Above a welding robot, a spring balancer holds up the torch cable, and the fitter sets its place along a horizontal rail. The rail is welded at one end to the face of an upright 40 mm square tube, which is the datum; a gusset fills the first 55 mm of the corner. The balancer hangs by a closed strap, 36 mm long, made for 40 mm square section. It goes on from the free end, must stand anywhere from 95 to 450 mm from the datum, and must never slide off. Balancer and cable together pull down with 40 N. Spatter and fume surround it. The quantity is 1,500 a year.

The strap asks for a 40 mm square section, and the upright has the same, so standard S235 tube with a 3 mm wall welds on flush. Sawing it to 490 mm and drilling one hole is all the shaping.

With the balancer at 450 mm the bending moment is 40 × 0.45 = 18 N m. The tube's section modulus is 4,660 mm³, so the stress is 3.9 MPa. The section is chosen for the strap and the weld, not for strength.

To keep the balancer on, a 9 mm hole goes down through the top and bottom walls 12 mm from the free end, for an M8 cross bolt fitted after the strap. At the outermost setting the strap ends at 468 mm and the 14 mm bolt head begins at 471 mm, so the full range stays usable. The rail is painted after welding, and the paint has to stay thin where the strap slides.

The part in FreeCAD (millimetres):

```python
"""Jib rail, drawn on end: the upright's face is z = 0, Z runs out to the free end, and +Y is the underside."""

import FreeCAD as App
import Part
from FreeCAD import Vector

PY = Vector(0, 1, 0)
CLEAR = {3: 3.4, 4: 4.5, 5: 5.5, 6: 6.6, 8: 9, 10: 11, 12: 13.5, 16: 18}
JIB_SIDE = 40
TUBE_WALL = 3
JIB_REACH = 620
JIB_END = 1130
JIB_RAIL = JIB_END - JIB_REACH - JIB_SIDE / 2
RAIL_STOP = Vector(0, JIB_SIDE / 2, JIB_RAIL - 12)


def rounded_bar(side, length, radius):
    bar = Part.makeBox(side, side, length, Vector(-side / 2, -side / 2, 0))
    corners = [e for e in bar.Edges if e.BoundBox.ZLength > length / 2]
    return bar.makeFillet(radius, corners)


def square_tube(side, length):
    outside = rounded_bar(side, length, 2 * TUBE_WALL)
    inside = rounded_bar(side - 2 * TUBE_WALL, length, TUBE_WALL)
    return outside.cut(inside)


rail = square_tube(JIB_SIDE, JIB_RAIL)
drill = Part.makeCylinder(CLEAR[8] / 2, JIB_SIDE + 2, RAIL_STOP + PY, -PY)
rail = rail.cut(drill)

result = rail
Part.show(result)
```
